A cutting machine's smoke ducts end inside its rear cover. This part leads the air out to where the user's extractor hose is pushed on.

- Datum: rear face of the duct's end plate, which has an opening of 74 x 154 mm with corners of radius 3.
- The rear cover's outer face is 172 mm behind the datum. Its opening is 85 x 165 mm, on the same centre line, and the cover must go on and off over the part.
- At least 40 mm must stand clear of the cover for the hose.
- The hose hangs 100 N on the end.
- Flow 0.42 m³/s each, suction up to 3 kPa.
- 400 a year.

Both openings are rectangular, so a straight length of rectangular hollow section needs no forming. An 80 x 160 x 3 mm section has a bore of 74 x 154 mm and continues the plate's opening without a step. It leaves 2.5 mm all round in the rear cover.

It is sawn from S235 to 220 mm, gets two M5 threads near the hose's end and is welded to the plate. Of its length, 172 mm reaches the cover's face and 48 mm is left for the hose's adapter, which covers 40 mm and stays 8 mm clear of the cover.

An extractor hose is round, though, and a band clamp would press it only onto this tube's four corners, so it wouldn't seal along the flat sides. The end therefore takes a sheet-metal adapter, 200 mm long, that slips 40 mm over the tube: 82 x 162 mm inside at one end, a round collar for a 150 mm hose at the other. The adapter is a piece of its own, and is asked of the duct's designer, with a 5.5 mm hole in its top and bottom, 20 mm from its edge. It is screwed to this tube's two threads and its joint taped, not welded, because it must come off before the rear cover can.

The hose hangs on the adapter's end, 380 mm from the plate, and its weight gives 100 x 380 / 59,800 = 0.6 MPa in the tube. The screws sit 180 mm short of that end and 160 mm apart, so they keep the adapter level with 100 x 180 / 160 = 113 N each, which is little for an M5. Air speed is the real price of this size: 0.42 / (0.074 x 0.154) = 37 m/s, which costs about 0.8 kPa of the suction.

The part in CadQuery (millimetres):

```python
"""Exhaust spigot. Leads the smoke out to the extractor's hose. It lies along y about its own middle, with z up: the end at y = -110 is welded to the duct's end plate (the brief's datum), and the end at y = 110 takes the hose's adapter."""

import cadquery as cq

SPIGOT = (80, 160, 3, 220)
ADAPTER_SCREW, ADAPTER_SCREW_Y = 5, 90  # M5 threads, drawn at their full diameter, in the middle of the adapter's 40 mm lap


def box_tube(w, h, wall, length):
    outer = cq.Workplane("XY").box(w, length, h).edges("|Y").fillet(2 * wall)
    inner = cq.Workplane("XY").box(w - 2 * wall, length, h - 2 * wall).edges("|Y").fillet(wall)
    return outer.cut(inner)


screws = (
    cq.Workplane("XY", origin=(0, ADAPTER_SCREW_Y, 0))
    .circle(ADAPTER_SCREW / 2)
    .extrude(SPIGOT[1] / 2 + 1, both=True)  # through top and bottom
)

result = box_tube(*SPIGOT).cut(screws)
```
